- What it is for: the visible, soft thumb of an infant's left prosthetic hand, carried by a metal arm inside it.
- Datum: the middle one of three 2.5 mm cross holes in the arm. Thumb shut, z toward the fingertips, +x toward the palm, +y toward the index finger.
- The arm: a tang from z = −10 to +11, about 5 to 6 mm deep in x, from y = −1.5 to 3.5. The other two holes are at z = −6.5 and +6.35. Below the tang the arm, 7 mm thick, turns off toward the palm.
- It swings 32° about an axle along y at x = 32, z = −22.4. The palm's skin lies about 27 mm from that axle, and the thumb must pass over it.
- Shut, it rests on two fingertips at about x = 8, z = 24, y = 1 and 12, with 1.8 N.
- An adult may pull it with 90 N. It is chewed, washed and dropped.
- 300 a year, skin-coloured, convincing seen close up.

A thumb that is chewed and pressed on toys should be soft and grip well, so it is skin-coloured silicone, moulded straight over the arm. The rubber fills the three cross holes, but these plugs alone can't be trusted to hold it on: a pull of 90 N over their six sheared faces, 29 mm² in all, is 3 MPa, enough to tear soft silicone. So before moulding, the tang is degreased and coated with a primer for silicone. The rubber then bonds to some 400 mm² of metal, at about 0.2 MPa, and the plugs are a second hold.

The shape is one smooth skin about 47 mm long. It is some 20 mm wide at the heel, 15 mm at the waist, and fuller again at the pad. It leans toward +y, so that the tip meets both fingertips. The heel is slightly hollow and glides over the palm.

The tang stops at z = 11 and the thumb ends near z = 24, which leaves about 13 mm of solid rubber at the tip to give way on a toy or a gum.

A sunken nail, creases 0.25 mm deep and a faint seam line give the look and come from the mould at no extra step. Silicone shrinks toward the tang's middle hole, so the cavity is enlarged about that point.

The part in build123d (millimetres):

```python
"""Thumb cover. About the tang's middle key."""

import functools
import math
from collections import Counter, defaultdict
from build123d import *

WRIST_D = 33
PIVOT_X, PIVOT_Z = 8, 16
OPEN = 32  # degrees, for a grasp of 25 mm
SLOT_FLOOR = 6.5
THUMB = [(-18.5, -0.5, 24.5, 12.5, 14, 70, -2), (-18, -0.5, 24, 18, 20, 70, -2), (-21.5, -1, 26.5, 20, 21.5, 56, -2), (-26, -0.5, 33.5, 19.5, 18, 22, -4),
         (-26.5, 1, 41.5, 17, 15.5, 6, -6), (-25, 2.5, 48, 15.5, 14, 0, -10), (-24.5, 3.5, 50.5, 15, 12.5, -4, -10), (-22.5, 4.5, 53, 15.5, 14, -10, -12),
         (-19, 6, 58.5, 14.5, 12.5, -18, -14), (-16.5, 7.5, 61, 9.5, 8.5, -26, -14)]
TIP_DOME = 2
NAILS = {"index": (6.2, -8, 7.5, 6.5), "middle": (6.3, -12, 7.5, 6.5), "ring": (5.65, -14, 7, 6), "little": (5.7, -16, 6, 5), "thumb": (8.15, 182, 9, 7.5)}
NAIL_PROFILE = [(0.6, 1.4), (1.3, 1.2), (1.2, 0.3), (1.1, -0.55), (0.95, -0.45), (0.7, -0.15), (0.4, -0.1)]
CREASES = {
    "index": [(4.2, 4.25, -45, 45), (3.9, 3.85, -45, 45), (2.3, 2.35, -42, 42), (2.05, 2, -42, 42), (0, -0.05, 115, 220), (2.2, 2.2, 115, 215), (4.2, 4.2, 115, 215)],
    "middle": [(4.25, 4.42, -56, 40), (4, 4.15, -58, 40), (2.35, 2.45, -48, 38), (2.1, 2.1, -48, 38), (0.05, 0.02, 148, 215)],
    "ring": [(4, 4.15, -54, 38), (3.65, 3.7, -50, 38), (2.25, 2.35, -48, 35), (2, 2, -48, 35), (0.05, -0.05, 148, 218)],
    "little": [(3.65, 4.1, -58, 35), (3.2, 3.45, -60, 30), (2.2, 2.3, -50, 30), (1.8, 1.8, -50, 30), (4, 4.25, 175, 265)],
    "thumb": [(6.05, 6.5, 125, 217), (5.45, 5.36, 125, 217), (3.05, 3.25, 145, 232), (2.88, 2.8, 145, 229), (6, 6, -65, 65)],
}
CREASE_DEEP, CREASE_FLANK = 0.25, 25
THUMB_SEAM = (0.15, (-25, 0, 30), [(-30.5, -7, 37), (-29, -8.5, 33.5), (-26.5, -10, 30), (-24.5, -10, 25.5), (-23, -9, 22)])
EDGE = 0.3
GAP_W = 12
BUSH_OD = 6.5
BUSH_L = GAP_W - 0.2
BUSH_FLANGE_T = 1
BUSH_PROUD = 0.2  # the bushing's small end stands out of the arm by this
CORD_HOLE = 4.1
CRIMP_D = 5.2
ARM_T, ARM_CHAMFER = 7, 0.5
EYE_R = 5  # the arm's round end, about the axle
HUB_X = -5.5  # behind this the arm is as wide as the bushing's seat
BOSS_X, BOSS_LAND = -14, 1.5  # a boss carries the thumb's load round the cage and the cord's hole; the broken edges end short of it
STOP_Z = SLOT_FLOOR - PIVOT_Z
DIP = 22  # degrees by which the shut crank falls toward its knee
CRANK = Rot(0, -OPEN - DIP, 0)  # in this frame the crank runs along -x
ELBOW_X, CRANK_TOP, KNEE_X = -3, 11.8, -13.5
CRANK_CORNERS = [(ELBOW_X, EYE_R, 2), (ELBOW_X, CRANK_TOP, 2), (KNEE_X, CRANK_TOP, 5)]  # x, z, radius, in the crank's frame
ARM_CORNERS = [(-31.5, -4, 4), (-43, 12.5, 2.2), (-47, 9.5, 2.2), (-36, -8.5, 6), (-23.5, STOP_Z, 4), (-10.5, STOP_Z, 4), (-5, -5.5, 5)]
OVERSHUT = 4  # degrees past shut
EAR = Rot(0, -OPEN - OVERSHUT, 0)  # the frame of the arm's ear
EAR_TOP, EAR_Y = 10.3, 2.3
EAR_CORNERS = [(EYE_R, EAR_TOP, 1), (1.5, EAR_TOP, 2)]
EAR_BEVEL = 1.5  # taken off the ear's top edge
TANG_X, TANG_T = -33, 5  # inside the thumb it is thinned on the side that the thumb leans away from
TANG_KEYS, TANG_KEY_D = [(-35.5, -3.5), (-39, 2), (-42.5, 7.3)], 2.5  # holes that key the cover
ANCHOR_X, ANCHOR_Z = -6.5, 7.2  # in the crank's frame
CAGE_L, CAGE_H, CAGE_R = 6.5, CRIMP_D + 0.2, 1.5
RELIEF_D, RELIEF_IN = 2, 0.7  # drilled corners let the crimp seat flat
HUB_NEAR, HUB_FAR = BUSH_FLANGE_T - BUSH_L / 2, BUSH_L / 2 - BUSH_PROUD
BOSS_T = -2 * HUB_NEAR  # centred, and flush with the hub's near face
PIVOT = Location((PIVOT_X, 0, PIVOT_Z))
ARM = PIVOT * Rot(0, OPEN, 0)
COVER = Pos((ARM * Pos(TANG_KEYS[1][0], 0, TANG_KEYS[1][1])).position)  # the tang's middle key, toward which the thumb's cover shrinks
ROUND = 12  # points round a finger's section


def section_plane(row):
    """The plane of a section: z along the thumb, x toward its pad; the nail lies on the other side."""
    x, y, z, _, _, bend, roll = row
    return Plane(Pos(x, y, z) * Rot(0, -bend, 0) * Rot(0, 0, -roll))


def oval(width, depth):
    """Control points of an oval; the smooth skin runs a little inside them, at the given size."""
    grow = 1.5 / (2 + math.cos(2 * math.pi / ROUND))
    turns = [2 * math.pi * (k + 0.5) / ROUND for k in range(ROUND)]
    return [(grow * depth * math.cos(t), grow * width * math.sin(t)) for t in turns]


def finger_ring(row):
    plane = section_plane(row)
    return [plane.from_local_coords(point) for point in oval(*row[3:5])]


def band(low, high):
    """The four-sided panels between two rings."""
    return [(low[k - 1], low[k], high[k], high[k - 1]) for k in range(len(low))]


def cap(ring, rise):
    """Nine panels that close a ring of twelve, domed by the vector rise."""
    centre = sum(ring, Vector()) / ROUND
    inner = [centre + (corner - centre) * 0.45 + rise for corner in ring[1::3]]
    corners = [(*ring[3 * k:3 * k + 3], inner[k]) for k in range(4)]
    sides = [(ring[3 * k - 1], ring[3 * k], inner[k], inner[k - 1]) for k in range(4)]
    return [tuple(inner), *corners, *sides]


def tube(rings, start=Vector(), end=Vector()):
    """Panels through the rings, closed at both ends."""
    return [*cap(rings[0][::-1], start), *(panel for pair in zip(rings, rings[1:]) for panel in band(*pair)), *cap(rings[-1], end)]


def smooth(panels, guides=()):
    """A loft that may branch: one bicubic face for each panel, flowing into its neighbours. Guides only steer an open rim."""
    meeting = Counter(id(point) for panel in (*panels, *guides) for point in panel)
    inside, corner, edge = {}, defaultdict(Vector), defaultdict(Vector)
    for panel in (*panels, *guides):
        for k in range(4):
            a, b, c, d = panel[k:] + panel[:k]
            n = meeting[id(a)]
            point = inside[id(a), id(b)] = (a * n + (b + d) * 2 + c) / (n + 5)
            corner[id(a)] += point / n
            edge[id(a), id(b)] += point / 2
            edge[id(a), id(d)] += point / 2
    return [Face.make_bezier_surface([[corner[a], edge[a, d], edge[d, a], corner[d]],
                                      [edge[a, b], inside[a, b], inside[d, a], edge[d, c]],
                                      [edge[b, a], inside[b, c], inside[c, d], edge[c, d]],
                                      [corner[b], edge[b, c], edge[c, b], corner[c]]]) for a, b, c, d in (map(id, panel) for panel in panels)]


@functools.cache
def thumb_skin():
    """The thumb as one smooth solid; its heel is a little hollow, to pass over the palm."""
    return Solid(Shell(smooth(tube([finger_ring(row) for row in THUMB], end=section_plane(THUMB[-1]).z_dir * TIP_DOME))))


def row_at(rows, along):
    """The section between two rows."""
    k = min(int(along), len(rows) - 2)
    return [a + (b - a) * (along - k) for a, b in zip(rows[k], rows[k + 1])]


def on_skin(skin, start, way):
    """Point and normal where a line from inside leaves the skin."""
    return next(hit for hit in skin.find_intersection_points(Axis(start, way)) if (hit[0] - start).dot(way) > 0)


def nail_bed(skin, rows, along, turn, length, width):
    """What a sunken, crowned nail takes from a fingertip."""
    row = row_at(rows, along)
    plane = Plane(section_plane(row).location * Rot(0, 0, turn))
    rings = []
    for share, height in NAIL_PROFILE:
        ways = [plane.x_dir * row[4] / 2 + plane.y_dir * across + plane.z_dir * forward for forward, across in oval(width * share, length * share)]
        rings.append([point + normal * height for point, normal in (on_skin(skin, plane.origin, way) for way in ways)])
    return Solid(Shell(smooth(tube(rings, plane.x_dir * 0.5, plane.x_dir * 0.15))))


def crease(hits, deep=CREASE_DEEP):
    """What a shallow vee through five places on the skin takes; it runs out at both ends."""
    ways = [hits[min(k + 1, 4)][0] - hits[max(k - 1, 0)][0] for k in range(5)]
    high = 2.5 * deep
    half = high / math.tan(math.radians(CREASE_FLANK))
    vees = []
    for (point, normal), depth, way in zip(hits, (-0.2, 0.85, 1, 0.85, -0.2), ways):
        floor, side = point - normal * depth * deep, normal.cross(way).normalized()
        vees.append(Wire.make_polygon([floor, floor + normal * high + side * half, floor + normal * 3 * high, floor + normal * high - side * half]))
    return Solid.make_loft(vees)


def finger_marks(skin, name, rows):
    """The nail and the creases of one finger."""
    marks = [nail_bed(skin, rows, *NAILS[name])]
    for ends, middle, first, last in CREASES[name]:
        hits = []
        for t in (-1, -0.55, 0, 0.55, 1):
            plane = Plane(section_plane(row_at(rows, middle + (ends - middle) * t * t)).location * Rot(0, 0, first + (last - first) * (t + 1) / 2))
            hits.append(on_skin(skin, plane.origin, plane.x_dir))
        marks.append(crease(hits))
    return marks


def skin_line(skin, deep, under, places):
    return crease([on_skin(skin, Vector(under), Vector(place) - under) for place in places], deep)


@functools.cache
def thumb_outside():
    return thumb_skin().cut(*finger_marks(thumb_skin(), "thumb", THUMB), skin_line(thumb_skin(), *THUMB_SEAM))


def on_crank(x, z, frame=CRANK):
    """A point of the crank's frame, or of the ear's, in the arm's side view."""
    point = (frame * Pos(x, 0, z)).position
    return point.X, point.Z


def arm_outline(ear=False):
    """Side view of the arm, with or without its ear; its lower edge leaves the eye toward the neck's corner."""
    x, z, _ = ARM_CORNERS[-1]
    leaves = math.atan2(z, x) + math.acos(EYE_R / math.hypot(x, z))
    top, bottom = on_crank(0, EYE_R), (EYE_R * math.cos(leaves), EYE_R * math.sin(leaves))
    corners = [(*on_crank(x, z), radius) for x, z, radius in CRANK_CORNERS] + ARM_CORNERS
    if ear:
        corners = [*((*on_crank(x, z, EAR), radius) for x, z, radius in EAR_CORNERS), (*top, CRANK_CORNERS[0][2]), *corners]
        top = on_crank(EYE_R, 0, EAR)
    with BuildSketch() as outline:
        with BuildLine():
            FilletPolyline(top, *(corner[:2] for corner in corners), bottom, radius=[corner[2] for corner in corners])
            ThreePointArc(bottom, (EYE_R, 0), top)
        make_face()
    return outline.sketch


@functools.cache
def arm_blank(ear_y=EAR_Y):
    """The arm without its holes: a plate with broken edges, the boss round the cage, the wide hub, and the ear."""
    plain, eared = arm_outline(), arm_outline(ear=True)
    with BuildPart() as blank:
        with BuildSketch(Plane.XZ):
            add(plain)
        extrude(amount=ARM_T / 2, both=True)
        chamfer(blank.edges().group_by(Axis.Y)[0] + blank.edges().group_by(Axis.Y)[-1], ARM_CHAMFER)
        for outline, x, near, far in ((plain, BOSS_X - BOSS_LAND, -ARM_T / 2, ARM_T / 2), (plain, BOSS_X, -BOSS_T / 2, BOSS_T / 2),
                                      (plain, HUB_X, HUB_NEAR, HUB_FAR), (eared, HUB_X, ear_y, HUB_FAR)):
            with BuildSketch(Plane.XZ.offset(-far)):
                add(outline)
                with Locations((x, 0)):
                    Rectangle(WRIST_D, WRIST_D, align=(Align.MIN, Align.CENTER), mode=Mode.INTERSECT)
            extrude(amount=far - near)
        with BuildSketch(Plane(EAR * Plane.YZ.location)):  # the ear's bevel
            Polygon((HUB_FAR, EAR_TOP - EAR_BEVEL), (HUB_FAR, EAR_TOP), (HUB_FAR - EAR_BEVEL, EAR_TOP), align=None)
        extrude(amount=EYE_R, mode=Mode.SUBTRACT)
    return blank.part


def cage_reliefs():
    """The two drilled corners beside the crimp's seat, in the arm's side view."""
    return [on_crank(ANCHOR_X - RELIEF_IN, ANCHOR_Z + side * (CAGE_H / 2 - RELIEF_IN)) for side in (-1, 1)]


@functools.cache
def make_thumb_arm():
    blank = arm_blank()
    with BuildPart() as arm:
        add(blank)
        with BuildSketch(Plane.XZ):
            with Locations(*TANG_KEYS):
                Circle(TANG_KEY_D / 2)
            with Locations(on_crank(ANCHOR_X - CAGE_L / 2, ANCHOR_Z)):
                RectangleRounded(CAGE_L, CAGE_H, CAGE_R, rotation=OPEN + DIP)
            with Locations(*cage_reliefs()):
                Circle(RELIEF_D / 2)
        extrude(amount=ARM_T, both=True, mode=Mode.SUBTRACT)
        with Locations((TANG_X, -ARM_T / 2, 0)):
            Box(WRIST_D, ARM_T - TANG_T, WRIST_D, align=(Align.MAX, Align.MIN, Align.CENTER), mode=Mode.SUBTRACT)
        with Locations(Plane.XZ.offset(-HUB_NEAR)):
            CounterSinkHole(BUSH_OD / 2, BUSH_OD / 2 + EDGE, counter_sink_angle=90)
        with Locations(CRANK * Pos(ELBOW_X, 0, ANCHOR_Z) * Rot(0, 90, 0)):  # the cord's way through the elbow
            Hole(CORD_HOLE / 2, ELBOW_X - ANCHOR_X + CAGE_R)
    return arm.part


outside, arm = COVER.inverse() * thumb_outside(), COVER.inverse() * ARM * make_thumb_arm()
with BuildPart() as cover:
    add(outside)
    add(arm, mode=Mode.SUBTRACT)

result = cover.part
```
